We need a cover for the cable bay on top of a welding robot's turret. It keeps spatter and grinding dust off the harnesses and comes off for service.

Coordinates are from the waist axis, x forward and y to the left, on the bay's flat milled rim. The rim's outer edge runs through (-204, 0), (-202, -112) and (-147, -188). M4 threads wait at (-193, -22), (-193, -100), (-157, -158) and (4, -150). On the right an upright guard plate has its inner face at y = -188 and stands 2 mm above the rim. Ahead, the casting steps up at x = 10. Leave everything left of y = 0 open, since the waist motor lifts out there.

It carries no load beyond a hand in passing. Make 1,500 a year.

A flat cover on a flat rim needs no folds, so it is one laser-cut blank of 2 mm DC01 steel, powder coated against rust. Steel also shrugs off spatter that would mark a plastic lid.

The outline follows the rim about 1 to 3 mm inside its outer edge, so no sharp edge stands proud. On the right it ends at y = -187.5, half a millimetre from the guard. Being 2 mm thick, it finishes level with the guard's top. In front it stops at x = 9, 1 mm short of the step in the casting, and on the left at y = -12, clear of the motor's way out. The front left corner is cut off at a slant.

Four 4.5 mm holes take the M4 screws with a quarter of a millimetre of play all round, enough for a painted casting.

CAD program (build123d, mm):

```python
"""Turret lid. Z counts from the underside of the robot's base, so the bay's rim lies at z = 287."""

import math
from typing import NamedTuple
from build123d import *

FORE, LEFT, UP = Vector(1, 0, 0), Vector(0, 1, 0), Vector(0, 0, 1)
DOWN = -UP
WAYS = {"x": FORE, "y": LEFT, "z": UP}
CLEAR = {3: 3.4, 4: 4.5, 5: 5.5, 6: 6.6, 8: 9, 10: 11, 12: 13.5, 16: 18}
RIM_Z = 287
GUARD_Y = -188


def plane(at, way):
    """The plane through a point that looks along way."""
    across = LEFT if abs(way.X) > 0.99 else (FORE - way * way.X).normalized()
    return Plane(at, x_dir=across, z_dir=way)


def put(at, way, turn=0):
    """The place of a piece whose Z points along way."""
    return plane(at, way).location * Rot(0, 0, turn)


def outline(*corners):
    """A face through corners (x, y) or (x, y, fillet radius)."""
    points, arcs = [Vector(*c[:2]) for c in corners], []
    for k, (corner, p) in enumerate(zip(corners, points)):
        if len(corner) < 3 or not corner[2]:
            arcs.append((p, None, p))
            continue
        a, b = (points[k - 1] - p).normalized(), (points[(k + 1) % len(points)] - p).normalized()
        half = math.acos(a.dot(b)) / 2
        leg = corner[2] / math.tan(half)
        arcs.append((p + a * leg, p + (a + b).normalized() * corner[2] * (1 / math.sin(half) - 1), p + b * leg))
    return closed(arcs)


def closed(arcs):
    """A face from arcs (start, middle, end), with lines between them."""
    edges = []
    for (start, middle, end), following in zip(arcs, arcs[1:] + arcs[:1]):
        if middle is not None:
            edges.append(Edge.make_three_point_arc(start, middle, end))
        if (following[0] - end).length > 1e-6:
            edges.append(Edge.make_line(end, following[0]))
    return Face(Wire(edges))


def oblong(x0, x1, y0, y1, r=0):
    return outline((x0, y0, r), (x1, y0, r), (x1, y1, r), (x0, y1, r))


def across(axis, at):
    """Sketch planes: across x it is (Y, Z), across y (X, Z), across z (X, Y)."""
    return {"x": Plane.YZ.offset(at), "y": Plane.XZ.offset(-at), "z": Plane.XY.offset(at)}[axis]


def prism(sketch, axis, start, end):
    return extrude(across(axis, start) * sketch, end - start, dir=WAYS[axis], mode=Mode.PRIVATE).solid()


def rimmed(body, axis, edge):
    rims = body.edges().group_by(Axis((0, 0, 0), WAYS[axis]))
    return body.fillet(edge, rims[0] + rims[-1]) if edge else body


def pad(sketch, axis, start, end, mode=Mode.ADD, edge=0):
    """Extrudes a sketch along an axis; edge rounds the rims of both ends."""
    add(rimmed(prism(sketch, axis, start, end), axis, edge), mode=mode)


class Cut(NamedTuple):
    """A machined feature: its mouths are the spots, and way points out of the metal."""
    kind: str
    way: Vector
    spots: list
    d: float
    depth: float
    size: tuple = ()
    pitch: float = 0
    lead: float = 0


def pocket(way, spots, d, depth):
    return Cut("pocket", way, spots, d, depth)


def pilot_hole(feature):
    """Diameter and full depth of the drill that goes first."""
    if feature.kind == "tap":
        return round(feature.d - feature.pitch, 2), feature.depth + 2 * feature.pitch
    return (feature.d - 0.2, feature.depth + 1) if feature.kind == "ream" else (feature.d, feature.depth)


def machine(features):
    """Takes a list of machined features out of the part in hand."""
    tools = []
    for f in features:
        r = f.d / 2
        if f.kind == "flat":
            tool = Solid.extrude(oblong(-f.size[0] / 2, f.size[0] / 2, -f.size[1] / 2, f.size[1] / 2, r), DOWN * f.depth)
        elif f.kind == "spigot":
            tool = Solid.revolve(Plane.XZ * oblong(r, f.size[0] / 2, -f.depth, 0), 360, Axis.Z)
        else:
            profile = [(0, 0), *([(r + f.lead, 0), (r, -f.lead)] if f.lead else [(r, 0)]), (r, -f.depth)]
            d, depth = pilot_hole(f)
            if f.kind in ("tap", "ream"):
                profile += [(d / 2, -f.depth), (d / 2, -depth)]
            point = d / 2 * math.tan(math.radians(20)) if f.kind in ("drill", "tap", "ream") else 0
            tool = Solid.revolve(Plane.XZ * outline(*profile, (0, -depth - point)), 360, Axis.Z)
        tools += [put(p, f.way) * tool for p in f.spots]
    add(tools, mode=Mode.SUBTRACT)


def pierce(way, spots, d, depth):
    """Plain holes from one face."""
    machine([pocket(way, spots, d, depth)])


def at_height(z, points):
    return [Vector(x, y, z) for x, y in points]


LID_SCREWS = at_height(RIM_Z, [(-193, -22), (-193, -100), (-157, -158), (4, -150)])
GUARD_T = 2

with BuildPart() as part:
    pad(outline((-201, -12, 4), (-201, -112, 14), (-146, GUARD_Y + 0.5), (9, GUARD_Y + 0.5), (9, -40, 10), (-30, -12, 10)), "z", RIM_Z, RIM_Z + GUARD_T)
    pierce(DOWN, LID_SCREWS, CLEAR[4], GUARD_T)

result = part.part
```
